Two cross beams carry the lift unit of a small robot, one at the front and one at the rear. Both should be the same piece, so order twenty a year. Datum: mid-length, on the top face, with x along the beam.

Posts 10 mm square stand under it at x = ±45 mm, their tops 10 mm below the datum. Each has an M3 thread in its top for a 16 mm screw from above, with a 7 mm washer. A side plate's inner face is at x = −50 mm. The lift unit has 2.5 mm thick tabs on the top face, held by M3 × 10 screws at x = −7.5 and 2.5 mm. A radio holder with a 2.5 mm foot takes one more such screw at x = −19 mm.

If the lift jams, its servo pushes the unit upwards with 26 N, about half of it on each beam. Customers may want to fix other things here later. Indoors, dry.

A 10 × 10 mm T-slot bar in 6063-T6 fills the height above the posts and gives customers slots for their own parts. It is sawn to 100 mm, so its ends are flush with the posts' outer faces, then drilled, tapped and anodised black.

The end holes, 45 mm from the middle, are 3.4 mm clearance holes. Their screws pull the bar down on the posts, and the washers bridge the 3.1 mm slot. The three middle holes are tapped M3 in the 4.4 mm core. A 10 mm screw through a 2.5 mm tab reaches 7.5 mm down and fills all of that thread.

With the lift jammed, 13 N in the middle of a 90 mm span gives 13 × 90 / 4 = 293 N mm. The slot's lips alone offer at least 50 mm³ of section modulus, so the stress stays under 6 MPa. The radio's hole is in both bars, which keeps them one piece.

The part in FreeCAD (millimetres):

```python
"""Upper beam, drawn along z from the side plate's end, with the origin on the bar's axis and y up: the brief's x is z - 50, and the top face is at y = 5."""

import FreeCAD as App
import Part
from FreeCAD import Vector

REAR = Vector(0, 1, 0)
M3 = 3
M3_CLEAR = 3.4
BAR, SLOT_W, SLOT_LIP, SLOT_INNER_W, SLOT_LAND, CORE_W, BAR_CORNER = 10, 3.1, 1, 5.8, 0.3, 4.4, 0.5
FRAME_W = 100
POST_XY = (FRAME_W - BAR) / 2
BRIDGE_SCREW_X = (-7.5, 2.5)
RADIO_X = -19


def bar_outline():
    """Corner points of the extrusion's section."""
    face, lip = BAR / 2, BAR / 2 - SLOT_LIP
    slope = lip - SLOT_LAND - CORE_W / 2
    half = [(CORE_W / 2, SLOT_INNER_W / 2 - slope), (lip - SLOT_LAND, SLOT_INNER_W / 2), (lip, SLOT_INNER_W / 2), (lip, SLOT_W / 2), (face, SLOT_W / 2), (face, face - BAR_CORNER)]
    side = [(x, -y) for x, y in reversed(half)] + half
    return [Vector(x * c - y * s, x * s + y * c, 0) for c, s in ((1, 0), (0, 1), (-1, 0), (0, -1)) for x, y in side]


MID = FRAME_W / 2
across_y = [MID + x for x in (RADIO_X, *BRIDGE_SCREW_X)]
clear = [MID - POST_XY, MID + POST_XY]

points = bar_outline()
piece = Part.Face(Part.makePolygon(points + points[:1])).extrude(Vector(0, 0, FRAME_W))

holes = []
for places, d in ((across_y, M3), (clear, M3_CLEAR)):
    for z in places:
        holes.append(Part.makeCylinder(d / 2, 2 * BAR, Vector(0, -BAR, z), REAR))

result = piece.cut(holes)
Part.show(result)
```
